Background: a milled and anodised aluminium box protects a signal board on a test rig. It is open at the top, and this part closes it.

- The box measures 90 x 116 mm outside, with corners of 4 mm radius. Its rim is flat.
- M3 threads, 8 mm deep, lie in the rim's corners at ±40 and ±53 mm from the centre.
- The tallest thing inside ends about 6 mm below the rim.
- Loose signal leads lie round the box and get moved about, so nothing should catch them.
- It must complete the box's electrical screen, and come off with one hand tool.
- Dry lab, occasional handling; one a year.

A flat plate is enough, since nothing inside reaches the rim. It is 6061-T6, laser-cut to the box's own outline of 90 x 116 mm with 4 mm corners, so the edges run flush and no lip catches a lead. A raw laser-cut edge can still snag a lead or nick its sheath, so the outline is chamfered by 0.3 mm, top and bottom, before the plate is anodised.

Flush heads need countersinks, and for M3 these go 1.7 mm deep. In the 4 mm plate 2.3 mm of straight hole remains beneath, so the head draws the lid down without tearing through. An M3 x 10 screw then reaches 6 mm into the 8 mm thread and does not bottom.

Four corner screws, all with the same 2 mm hex key, close the lid. It is anodised, and that coating insulates, so the countersinks and the box's threads must be cleared to bare metal for the screen, and the contact checked with a meter.

The part in FreeCAD (millimetres):

```python
"""Box lid."""

import FreeCAD as App
import Part
from FreeCAD import Vector

UP = Vector(0, 0, 1)
SIDES = (1, -1)
CLEARANCE = {2: 2.4, 2.5: 2.7, 3: 3.4, 4: 4.5, 5: 5.5, 6: 6.6}
SUNK_HEAD = 2.24
RIM_BREAK = 0.3  # on the laser-cut edges, which hands and leads meet


def corners(x, y):
    return [(i * x, j * y) for i in SIDES for j in SIDES]


BOX = (90, 116, 30)
BOX_CORNER = 4
LID_T = 4
LID_SCREWS = corners(40, 53)


def level(points, z):
    return [Vector(x, y, z) for x, y in points]


def holes(shape, points, out, d, depth):
    """Holes into a face that looks toward out."""
    return shape.cut([Part.makeCylinder(d / 2, depth, p, -out) for p in points])


def sinks(shape, points, out, d, mouth):
    """90 degree countersinks or lead-ins on holes of diameter d."""
    return shape.cut(
        [Part.makeCone(mouth / 2, d / 2, (mouth - d) / 2, p, -out) for p in points]
    )


def sunk_holes(shape, points, out, m, depth):
    shape = holes(shape, points, out, CLEARANCE[m], depth)
    return sinks(shape, points, out, CLEARANCE[m], SUNK_HEAD * m)


def rounded_plate(length, width, r, thickness):
    plate = Part.makeBox(length, width, thickness, Vector(-length / 2, -width / 2, 0))
    uprights = [e for e in plate.Edges if abs(e.CenterOfMass.z - thickness / 2) < 1e-3]
    return plate.makeFillet(r, uprights)


lid = rounded_plate(*BOX[:2], BOX_CORNER, LID_T)
rims = [e for e in lid.Edges if abs(e.CenterOfMass.z - LID_T / 2) > 1e-3]
lid = lid.makeChamfer(RIM_BREAK, rims)
lid = sunk_holes(lid, level(LID_SCREWS, LID_T), UP, 3, LID_T)

result = lid
Part.show(result)
```
